This piece holds a small computer above a rover's deck, and the main switch behind it. Datum: computer's middle, on the deck; x forward, y left, mm.
- Computer: 115 (x) x 111 (y), 0.5 kg, flat underneath but for four feet, 10 across and 2 high, at (±47, ±45). M3 threads at (0, ±47.5). It is screwed on at the bench.
- Deck, 3 thick: M3 threads at (-65.5, -13) and (65.5, ±35), reached only from above; 3.1 dowel holes at (-25, 51) and (25, -51).
- Toggle switch: M12 bush, 12 long; case 29 high, 17.5 wide, 20 deep, with plugs reaching some 20 further in. Its axis points rearward at y 15, 18 up. It must not turn.
- A 3.2 lead enters through the right side at x -34, 10 up. Another leaves at the rear at y -26, 18 up.
- Room: y above -58, x above -79.
- 100 a year.

The switch sets the height. Its case is 29 mm tall, so a hollow box 37 mm high with a 2.4 mm top leaves 34.6 mm inside. The box is printed in PETG upside down, so that the top lies on the bed and only the ears need support, and the two 12.5 mm shoulders where the rear slot narrows from its 31 mm mouth to 6 mm.

The computer rests flat, with its feet in holes through the top and two screws from below. Two large windows lighten the top.

A pod 19 mm deep and 38 mm wide stands out at the rear and gives the switch and its plugs their length. Its panel is 3.5 mm thick, which leaves thread for the nut, and two ribs 18.3 mm apart keep the case from turning.

Three ears, 4 mm thick, stand outside the box, where a screwdriver reaches them beside the computer. Two full-height columns take glued dowels. One lead passes a notch in the right wall, open at the bottom so that the stand can be set down over it. The other leaves by a 6 mm slot in the rear wall.

The model, in FreeCAD:

```python
"""Computer stand."""

import FreeCAD as App
import Part
from FreeCAD import Vector

SIDES = (-1, 1)  # right, left
PLATE = 3
M3_CLEAR = 3.4
WALL = 2  # printed walls
DOWEL_DEPTH = 5.5
DOWEL_HOLE, DRILL_POINT = 3.1, 0.3  # dowels are glued into the prints, and free in the plates; a drill's point is 0.3 d long
BOX_H = 53
CLEARANCE = 40
BOX_LOW = CLEARANCE + PLATE
BOX_TOP = BOX_LOW + BOX_H
DECK_Z = BOX_TOP + PLATE
PC_L = 115
PC_W = 111
PC_CORNER = 8
PC_X = -27.5
PC_Y = 30
PC_SCREW_PITCH = 95
PC_FOOT_D = 10
PC_FOOT_X = 47
PC_FOOT_Y = 45
STAND_H, STAND_TOP = 37, 2.4
STAND_EAR_W, STAND_EAR_H, STAND_EAR_X = 10, 4, PC_L / 2 + 8
STAND_EARS, STAND_DOWELS = [(-STAND_EAR_X, -13), (STAND_EAR_X, -35), (STAND_EAR_X, 35)], [(-25, 51), (25, -51)]
SLOT_Y, SLOT_W, SLOT_DEPTH, SLOT_MOUTH_W, SLOT_MOUTH_DEPTH = 4, 6, 22, 31, 7  # stepped slot in the stand's rear wall
POD_OUT, POD_W, SWITCH_Y, SWITCH_Z = 19, 38, 45, 117
SWITCH_BUSH = 12
SWITCH_W, SWITCH_WALL, SWITCH_KEY = 17.5, 3.5, 3  # two ribs keep the case from turning
TRAY_BOSS_D = 8
FUSE_W = 16
FUSE_X = -64.5
FUSE_Y = -87
FUSE_LEADS = 6
FUSE_PINS = [(FUSE_X + pole * FUSE_LEADS / 2, FUSE_Y + FUSE_W / 2, DECK_Z + 10) for pole in SIDES]  # in, out
LOOM_NOTCH_W = 6
PLAY = 0.2


def rounded_box(length, width, height, radius, x=0, y=0, z=0):
    """A box with rounded upright edges, centred on x, y and standing on z."""
    box = Part.makeBox(length, width, height, Vector(x - length / 2, y - width / 2, z))
    return box.makeFillet(radius, [e for e in box.Edges if e.BoundBox.ZLength > height / 2])


def dowel_seat():
    """The blind hole for a dowel in a printed foot, with its lead-in."""
    hole = Part.makeCylinder(DOWEL_HOLE / 2, DOWEL_DEPTH)
    lead_in = Part.makeCone(DOWEL_HOLE / 2 + 0.4, DOWEL_HOLE / 2, 0.4)
    point = Part.makeCone(DOWEL_HOLE / 2, 0, DRILL_POINT * DOWEL_HOLE, Vector(0, 0, DOWEL_DEPTH))
    return hole.fuse([lead_in, point])


pod, dowel = (-PC_L / 2 - POD_OUT, SWITCH_Y - PC_Y), dowel_seat()

shells = []
for inset, height in ((0, STAND_H), (WALL, STAND_H - STAND_TOP)):
    body = rounded_box(PC_L - 2 * inset, PC_W - 2 * inset, height, PC_CORNER - inset)
    bay = rounded_box(2 * POD_OUT, POD_W - 2 * inset, height, 4 - inset, pod[0] + inset + POD_OUT, pod[1])
    shells.append(body.fuse(bay).removeSplitter())
stand = shells[0].cut(shells[1])

# the switch's seat
seat_w, key_w = POD_W - 2 * WALL, SWITCH_W + 0.8
seat = Part.makeBox(SWITCH_WALL + SWITCH_KEY - 1, seat_w, STAND_H, Vector(pod[0] + 1, pod[1] - seat_w / 2, 0))
seat = seat.cut(Part.makeBox(SWITCH_KEY, key_w, STAND_H, Vector(pod[0] + SWITCH_WALL, pod[1] - key_w / 2, 0)))
stand = stand.fuse(seat).removeSplitter()

# ears, screwed down from above
ear_root = (PC_L - WALL) / 2
for x, y in STAND_EARS:
    ear = Part.makeBox(STAND_EAR_X - ear_root, STAND_EAR_W, STAND_EAR_H,
                       Vector(min(x, ear_root) if x < 0 else ear_root, y - STAND_EAR_W / 2, 0))
    ear = ear.fuse(Part.makeCylinder(STAND_EAR_W / 2, STAND_EAR_H, Vector(x, y, 0))).removeSplitter()
    ear = ear.cut(Part.makeCylinder(M3_CLEAR / 2, STAND_EAR_H, Vector(x, y, 0)))
    stand = stand.fuse(ear).removeSplitter()

bosses = [Part.makeCylinder(TRAY_BOSS_D / 2, STAND_H, Vector(x, y, 0)) for x, y in STAND_DOWELS]
stand = stand.fuse(bosses).removeSplitter()
for x, y in STAND_DOWELS:
    stand = stand.cut(dowel.translated(Vector(x, y, 0)))

# seats of the computer's feet
foot_r = PC_FOOT_D / 2 + PLAY
for x in (-PC_FOOT_X, PC_FOOT_X):
    for y in (-PC_FOOT_Y, PC_FOOT_Y):
        stand = stand.cut(Part.makeCylinder(foot_r, STAND_TOP, Vector(x, y, STAND_H - STAND_TOP)))
        stand = stand.cut(Part.makeCone(foot_r, foot_r + 0.5, 0.5, Vector(x, y, STAND_H - 0.5)))

for side in SIDES:
    screw = Vector(0, side * PC_SCREW_PITCH / 2, STAND_H - STAND_TOP)
    stand = stand.cut(Part.makeCylinder(M3_CLEAR / 2, STAND_TOP, screw))
    stand = stand.cut(rounded_box(PC_L / 2 - 20, PC_W - 36, STAND_TOP, 6,
                                  side * (PC_L / 2 - 10) / 2, 0, STAND_H - STAND_TOP))

stand = stand.cut(Part.makeCylinder(SWITCH_BUSH / 2 + 0.2, SWITCH_WALL,
                                    Vector(pod[0], pod[1], SWITCH_Z - DECK_Z), Vector(1, 0, 0)))

slot_x, slot_y = -PC_L / 2, SLOT_Y - PC_Y
mouth = Part.makeBox(2 * WALL, SLOT_MOUTH_W, 2 * SLOT_MOUTH_DEPTH,
                     Vector(slot_x, slot_y - SLOT_MOUTH_W / 2, STAND_H - SLOT_MOUTH_DEPTH))
mouth = mouth.makeFillet(2, [e for e in mouth.Edges if e.BoundBox.XLength > WALL])
slot_end = STAND_H - SLOT_DEPTH + SLOT_W / 2
slot = Part.makeBox(2 * WALL, SLOT_W, SLOT_DEPTH, Vector(slot_x, slot_y - SLOT_W / 2, slot_end))
slot = slot.fuse(Part.makeCylinder(SLOT_W / 2, 2 * WALL, Vector(slot_x, slot_y, slot_end), Vector(1, 0, 0)))
stand = stand.cut(mouth.fuse(slot).removeSplitter())

notch = Part.makeBox(LOOM_NOTCH_W, 3 * WALL, FUSE_PINS[1][2] - DECK_Z + LOOM_NOTCH_W / 2,
                     Vector(FUSE_PINS[1][0] - PC_X - LOOM_NOTCH_W / 2, -PC_W / 2 - 1.5 * WALL, 0))
stand = stand.cut(notch)  # over the lead from the fuse

result = stand.removeSplitter()
Part.show(result)
```
